Please design the seal where a steam tube passes through a kettle's floor. Boiling water stands above it, and a switch with live contacts sits below, so it may never weep.

Heights are from the floor's underside. The floor is 0.5 mm stainless with an 11 mm hole. The tube is 8 mm stainless, upright and central in the hole. A heater plate 2 mm thick lies under the floor, cut back to 17 mm across round the hole. The switch's housing has a flat face at -5 mm, with an 8.2 mm hole that takes the tube's end. Steam must not escape between that face and the seal.

The seal goes on the tube first, and both are then pushed up through the floor from below. It sees 100 °C water, steam and scale for 10,000 boils. Yearly need: 200,000.

Three leaks have to be closed: tube to seal, seal to floor, and seal to switch housing. One silicone ring does it, since silicone stays elastic in boiling water.

The bore is 7.5 mm on the 8 mm tube, and the neck 11.2 mm in the 11 mm hole. The rubber between them is 1.85 mm thick in a gap of 1.5 mm, so it is squeezed by 19 percent.

Below the floor a flange 15.2 mm across fits inside the heater plate's cut-out and bears on the steel. Above it a sloped barb, 12.6 mm across, pushes through the hole and then holds. The body reaches down to -5.6 mm, so the housing at -5 mm presses it by 0.6 mm, which closes the steam joint and backs up the flange.

It is compression moulded, parted at the flange. The barb is soft enough to strip out of the mould.

The model, in FreeCAD:

```python
"""Grommet."""

import FreeCAD as App
import Part
from FreeCAD import Vector

SHEET = 0.5
FLOOR_Z = 55
STEAM_D = 8
GROMMET_HOLE = 11
CHAMBER_Z = (34, 50)


def turned(points):
    """A solid of revolution about z from corners (radius, height)."""
    corners = [Vector(r, 0, z) for r, z in points]
    profile = Part.Face(Part.makePolygon(corners + corners[:1]))
    return profile.revolve(Vector(0, 0, 0), Vector(0, 0, 1), 360)


bore, neck, low = STEAM_D / 2 - 0.25, GROMMET_HOLE / 2 + 0.1, CHAMBER_Z[1] - FLOOR_Z - 0.6

result = turned([(bore + 0.5, low), (neck + 0.6, low), (neck + 2, -2), (neck + 2, 0), (neck, 0), (neck, SHEET), (neck + 0.7, SHEET), (neck + 0.7, 1), (bore + 1.2, 3.5),
               (bore + 0.5, 3.5), (bore, 2.5), (bore, low + 1)])
Part.show(result)
```
